This piece closes the foot of a round sheet-steel casing and carries what stands inside. Heights are from the bench.

The casing wall is 0.38 thick with a bore of Ø123.2. Between heights 6 and 9 a groove bulges inwards to about Ø122, and your piece stops under it. Below, the wall is closed in by 0.1 a side and its edge rolled under and up inside, with an outside radius of 0.76. That edge needs a thin upright wall to bite on, ending 0.76 above the bench.

A foam pad of Ø122 stands on your top face, at 6.8, and presses with 20 N spread over it. The piece must slip in from below after painting. Benches are wet at times. We need 300 a year, and there's little money for tools.

A flat disc would give the rolled edge nothing to grip, so I make a shallow tray and fit it skirt down. It is galvanised DX51D, 0.38 thick, spun from a disc over a plain mandrel and lacquered. Press tools would not pay at 300 a year.

The outside is Ø123.04, which leaves 0.1 a side in the casing's bore for the lacquered piece to slip in. The tray is 6.04 deep, so with its top at 6.8 the skirt ends 0.76 above the bench, level with the centre of the rolled edge.

The corner has a 1 mm inside radius, more than two thicknesses, so the sheet spins without cracking.

As a plate free at its edge, it sees 1.24 × 0.0017 × 61² / 0.38² = 54 MPa under the 20 N, which is low for this steel. It sags 1.5 mm at most, and there are 6 mm of air below.

The model, in OpenSCAD:

```openscad
// Floor. Shallow spun tray, fitted skirt down. Drawn skirt up: the face that bears the pad lies on z = 0

$fn = 360;

CASE_R = 62;
SHEET = 0.38;  // stock gauge
FLOOR_Z = 6.8;  // top of the recessed floor
FLOOR_BEND = 1;  // its inside radius
FLOOR_PLAY = 0.1;  // a side: the lacquered floor slips in, and the seaming roller closes the shell onto it
HEM_R = 2 * SHEET;
CASE_IN_R = CASE_R - SHEET;
FLOOR_R = CASE_IN_R - FLOOR_PLAY;
SKIRT_H = FLOOR_Z - HEM_R;

BEND_STEP = 5;  // degrees per facet of the bend

// Points of the bend at radius r, about the centre shared by both faces of the sheet
function bend(r, angles) = [
    for (a = angles)
        [FLOOR_R - SHEET - FLOOR_BEND + r * cos(a), SHEET + FLOOR_BEND + r * sin(a)]
];

module floor_profile() {
    polygon(concat(
        [[0, 0]],
        bend(FLOOR_BEND + SHEET, [-90 : BEND_STEP : 0]),
        [[FLOOR_R, SKIRT_H], [FLOOR_R - SHEET, SKIRT_H]],
        bend(FLOOR_BEND, [0 : -BEND_STEP : -90]),
        [[0, SHEET]]
    ));
}

rotate_extrude() floor_profile();
```
